This part carries the rear rotor bearing and the sensor board of a brushless motor, and sets the sensors' angle to the stator. Zero is its cable-side face, on which a ring of 37.5 mm bore presses.

- Housing: bore 42.5 mm, narrowing to 41.5 mm at a ledge at 6 mm.
- Bearing 625 (16 x 5 mm): from 10 to 15 mm, free to slide, with a 0.9 mm wave washer behind it pushing with 20 N.
- Board: near face at 9 mm, 1.6 mm thick, 36 mm across with six evenly spaced tabs 7 mm wide that reach 40 mm (two of them at the screws), bore 21.5 mm, two 2.6 mm holes on a 33 mm circle, for 2.2 x 8 mm tapping screws.
- Nine cable cores reach the board on a 27 mm circle, 11° apart, centred midway between the screws.
- Stator end: three notches 4 mm wide, 120° apart, open from 17.45 mm radius outward, floor at 26.5 mm. The winding fills the room inside that radius. One is opposite the cores.

Live parts are close and it runs near 100 °C. Make 50,000 a year.

Bearing seat, board posts and sensor timing can all come from one moulding. PBT-GF30 V0 insulates, resists flame and stays stiff when hot. Rim and bearing seat are turned afterwards in one chucking, so they share an axis.

A 3 mm band of the rim is 42.6 mm, a light press in the housing, and rests on the ledge. The plate is 2 mm thick. The 20.6 mm boss passes through the board's bore and holds the bearing in a 16.02 mm seat, so the wave washer can push it. A recess behind the seat keeps that floor at 2 mm too.

Two posts with 1.8 mm pilot holes carry the board. A 124° window lets the cores through.

Three legs, 2 x 4 mm at the root, reach the stator's notches. Their 0.6° taper leaves about 0.2 mm a side for adhesive. At 19.4 mm radius that lets the shield turn by about 0.6° either way.

The model, in build123d:

```python
"""Rear shield."""

import math
from build123d import *

LEAD = 0.5
DRAFT = 1.5
SMALL_BEARING = SMALL_ID, SMALL_OD, SMALL_W = 5, 16, 5  # ISO 15, 625
SMALL_SEAT = SMALL_OD + 0.02  # both rotor bearings slide in, and the wave washer holds them
WAVE_H = 0.9
MOUTH_SEAT = 42.5
SHIELD_X, SHIELD_L, SHIELD_WALL, SHIELD_BAND, SHIELD_PRESS = 59, 6, 2, 3, 0.1
SHIELD_BOSS_D = 20.6
WINDOW_ID, WINDOW_OD, WINDOW_ANGLE = 23, 36.5, 124  # for the wires
POST_D, POST_PILOT, POST_CIRCLE, POST_BACK = 5, 1.8, 33, 2
LEGS, LEG_FROM, LEG_T, LEG_W, LEG_ANGLE = 3, 18.4, 2, 4, 30  # stand in notches of the stator, and time the sensors
BOARD_X = 68
CORE_X = 87
INSULATOR_T = 1.5
ROTOR_X = 69
CUT, KEEP = Mode.SUBTRACT, Mode.INTERSECT
FROM_AXIS = (Align.MIN, Align.CENTER)


def rod(d, start, end, draft=0, mode=Mode.ADD):
    """A round length of the piece in hand; with draft it narrows from start to end."""
    end_r = d / 2 - abs(end - start) * math.tan(math.radians(draft))
    with BuildSketch(Plane.XZ) as half:
        Polygon((0, start), (d / 2, start), (end_r, end), (0, end), align=None)
    revolve(half.sketch, mode=mode)


def rims(body, *places):
    """The round edges at each (diameter, z)."""
    return [edge for edge in body.edges().filter_by(GeomType.CIRCLE) for d, z in places
            if abs(2 * edge.radius - d) < 0.01 and (edge.arc_center - (0, 0, z)).length < 0.01]


plate, board, bearing = SHIELD_L - SHIELD_WALL, BOARD_X - SHIELD_X, ROTOR_X - SHIELD_X
recess = bearing - WAVE_H - SHIELD_WALL
with BuildPart() as shield:
    rod(MOUTH_SEAT + SHIELD_PRESS, SHIELD_L - SHIELD_BAND, SHIELD_L)
    rod(MOUTH_SEAT - LEAD, SHIELD_L - SHIELD_BAND, 0, DRAFT)
    rod(SHIELD_BOSS_D, SHIELD_L, bearing + SMALL_W, DRAFT)
    rod(MOUTH_SEAT - 2 * SHIELD_WALL, plate, 0, -DRAFT, CUT)
    rod(SMALL_OD, recess, plate, -DRAFT, CUT)
    fillet(rims(shield, (MOUTH_SEAT - 2 * SHIELD_WALL, plate), (SMALL_OD, recess), (SHIELD_BOSS_D, SHIELD_L)), 0.5)
    rod(SMALL_SEAT, bearing - WAVE_H, bearing + SMALL_W, mode=CUT)
    chamfer(rims(shield, (SMALL_SEAT, bearing + SMALL_W)), LEAD)
    with BuildSketch(Plane.XY.offset(SHIELD_L)):
        with PolarLocations(POST_CIRCLE / 2, 2):
            Circle(POST_D / 2)
    extrude(amount=board - SHIELD_L, taper=DRAFT)
    with BuildSketch(Plane.XY.offset(plate)):
        with PolarLocations(POST_CIRCLE / 2, 2):
            Circle((POST_D + 1) / 2)
    extrude(amount=-POST_BACK, taper=DRAFT)
    with PolarLocations(POST_CIRCLE / 2, 2):
        Hole(POST_PILOT / 2)
    with BuildSketch(Plane.XY.offset(plate)) as window:
        reach = WINDOW_OD * math.tan(math.radians(WINDOW_ANGLE / 2))
        Polygon((0, 0), (-reach, -WINDOW_OD), (reach, -WINDOW_OD), align=None)
        Circle(WINDOW_OD / 2, mode=KEEP)
        Circle(WINDOW_ID / 2, mode=CUT)
        fillet(window.vertices(), 1.5)
    extrude(amount=SHIELD_WALL, taper=2 * DRAFT, mode=CUT)
    with BuildSketch(Plane.XY.offset(SHIELD_L)):
        with PolarLocations(LEG_FROM, LEGS, -LEG_ANGLE):
            Rectangle(LEG_T, LEG_W, align=FROM_AXIS)
    extrude(amount=CORE_X - INSULATOR_T - SHIELD_X - SHIELD_L, taper=0.6)

result = shield.part
```
